Four quadcopter arms meet at the frame's centre and have to be clamped from above, by a piece that also carries the flight boards.

From the centre, with x across the frame and y toward its tail:
- the arms are 11.5 mm wide and lie at 40° to the x axis;
- eight M3 screws come up from below, on squares of 20 and 30.5 mm, which are also the boards' patterns;
- each screw ends in a bought press nut with a 6 mm flange and a shank 1.8 mm long, 4.25 mm across and 4.6 mm over its knurl;
- at y = −31.5 mm a strip 5.7 mm wide stays free for a screw head and driver passing across.

Each arm lifts with 16 N at 112.5 mm from the centre, and the equipment's downward pull at full throttle is taken as 64 N. 300 a year, at low cost and weight.

The nuts settle the thickness. Their shanks are 1.8 mm long, so a 2 mm plate hides them and its underside lies flat on the arms. I rout it from phenolic laminate, which is light, cheap and soft enough for the knurls to broach their way into 4.2 mm holes.

Under thrust an arm levers upward against this plate. A plain square round the screws would leave the arm bearing right beside its outer hole, so the plate has four lobes that follow the arms. Each ends in a slanted cut, 32.5 mm out along one edge and 36.8 mm along the other. The lobe tips reach y = 27.4 mm and stay clear of the driver's strip.

Between the lobes the outline draws in, to 17.5 mm from the centre at the flanks and the ends. An 8 mm centre hole and two slots of 7 × 2.5 mm complete it.

The part in CadQuery (millimetres):

```python
"""Middle plate. Clamps the arm roots from above; its nuts stand on both board squares."""

import math
import cadquery as cq

ARM_ANGLE = 40  # from the cross axis
BOARD_SQUARES = (20, 30.5)  # M3 flight-stack patterns
PLATE_T = 2
ARM_W = 11.5
LOBE_SHORT, LOBE_LONG = 32.5, 36.8
MIDDLE_HALF_W, MIDDLE_HALF_L = 19.5, 22
MIDDLE_FLANK = [(17.5, 3, 1.5), (MIDDLE_HALF_W, 5.3, 1.5)]
MIDDLE_END = [(11, MIDDLE_HALF_L, 1.5), (8.7, 19.3, 1.5), (5.3, 19.3, 1.5), (3, 17.5, 1.5)]
MIDDLE_SLOT_X, MIDDLE_SLOT = 14, (7, 2.5)
MIDDLE_HOLE = 8
NUT_HOLE = 4.2


def outline(corners):
    """A plate from corners (x, y, radius)."""
    body = cq.Workplane("XY").polyline([c[:2] for c in corners]).close().extrude(PLATE_T)
    for x, y, radius in corners:
        corner = cq.selectors.NearestToPointSelector((x, y, PLATE_T / 2))
        body = body.edges(corner).fillet(radius)
    return body


def both_sides(half):
    """Half an outline, completed about x = 0."""
    return half + [(-x, y, r) for x, y, r in reversed(half) if x]


def both_ends(half):
    """Half an outline, completed about y = 0."""
    return half + [(x, -y, r) for x, y, r in reversed(half) if y]


def turned(x, y, degrees):
    c, s = math.cos(math.radians(degrees)), math.sin(math.radians(degrees))
    return x * c - y * s, x * s + y * c


def square(pitch):
    return [(i * pitch / 2, j * pitch / 2) for i in (1, -1) for j in (1, -1)]


def lobe_out(from_x):
    """Corners of a rear left lobe, out along the arm's front edge from x = from_x."""
    c, s = turned(1, 0, ARM_ANGLE)
    return [(*turned(along, -ARM_W / 2, ARM_ANGLE), r) for along, r in (((from_x - s * ARM_W / 2) / c, 1.5), (LOBE_SHORT, 1))]


def lobe_back(to_y):
    """Corners of a rear left lobe, back along the arm's rear edge to y = to_y."""
    c, s = turned(1, 0, ARM_ANGLE)
    return [(*turned(along, ARM_W / 2, ARM_ANGLE), r) for along, r in ((LOBE_LONG, 1), ((to_y - c * ARM_W / 2) / s, 1.5))]


quarter = MIDDLE_FLANK + lobe_out(MIDDLE_HALF_W) + lobe_back(MIDDLE_HALF_L) + MIDDLE_END
result = (
    outline(both_sides(both_ends(quarter[::-1])))
    .faces(">Z")
    .workplane(origin=(0, 0, 0))
    .hole(MIDDLE_HOLE)
    .pushPoints([at for p in BOARD_SQUARES for at in square(p)])
    .hole(NUT_HOLE)
    .pushPoints([(MIDDLE_SLOT_X, 0), (-MIDDLE_SLOT_X, 0)])
    .slot2D(*MIDDLE_SLOT, angle=90)
    .cutThruAll()
)
```
